- Inside a robot's base, cables lie in a loop round the turning axis. This part carries the loop's upper run as it slides to and fro, and keeps it off the lower run.
- Datum: the turning axis, angles counted anticlockwise from the front.
- Two supports with M5 threads, at radius 160 mm, 82° and 146°; their tops are level.
- The cables lie side by side between radii 117 and 157 mm and need support from 70° to 200°.
- Inside, a turning reducer of 111 mm radius passes at the same height. Outside stands a wall of 170 mm radius.
- Load under 10 N; the cables' sheaths must not chafe.
- 400 a year.

A flat arc is all this needs, so it is laser cut from 3 mm steel DC01 without a bend. The band runs from radius 116 to 168 mm, wide enough for the cables and the screws' holes, though not for raised screw heads beside the cables. That leaves 5 mm to the turning reducer and about 2 mm to the wall.

It spans 65° to 205°, a little more than the run it supports. Two M5 screws hold it. In plain holes they would miss the need that no sheath may chafe: a button head of 9.5 mm at radius 160 mm reaches in to 155.25 mm, 1.75 mm into the cables' track. So both holes are countersunk from above, 90° to 10.4 mm, for M5 countersunk screws (ISO 7046) set flush in thread locker. The countersinks are 2.45 mm deep and leave 0.55 mm of the sheet below them. Beyond the second support it overhangs by 59°, about 146 mm along the arc. Taken as a straight cantilever 52 mm wide, it sags about 0.4 mm under 10 N at its tip, so it needs no third support.

The four corners are rounded to 10 mm and the cut edges are broken, because the sheaths slide over them.

The model, in OpenSCAD:

```openscad
// Harness shelf.

$fn = 96;

eps = 0.5;

CLEAR_5 = 5.5;

INSIDE_SCREWS_R = 160;
SHELF_RIBS = [for (a = [82, 146]) polar(INSIDE_SCREWS_R, a)];
SHELF_T = 3;
SHELF_RADII = [116, 168];
SHELF_ARC = [65, 205];
SHELF_CORNER_R = 10;
SHELF_SINK = 10.4;  // countersinks of 90 degrees: the screws' heads lie flush under the cables

function polar(radius, angle) = radius * [cos(angle), sin(angle)];

module band() {
    first = SHELF_ARC[0];
    last = SHELF_ARC[1];
    offset(r = SHELF_CORNER_R)
        offset(delta = -SHELF_CORNER_R)
            polygon(concat(
                [for (a = [first:last]) polar(SHELF_RADII[1], a)],
                [for (a = [last:-1:first]) polar(SHELF_RADII[0], a)]
            ));
}

module screw_hole() {
    translate([0, 0, -eps])
        cylinder(h = SHELF_T + 2 * eps, d = CLEAR_5);
    translate([0, 0, SHELF_T - SHELF_SINK / 2])
        cylinder(h = SHELF_SINK / 2 + eps, r1 = 0, r2 = SHELF_SINK / 2 + eps);
}

difference() {
    linear_extrude(height = SHELF_T)
        band();
    for (p = SHELF_RIBS)
        translate(p)
            screw_hole();
}
```
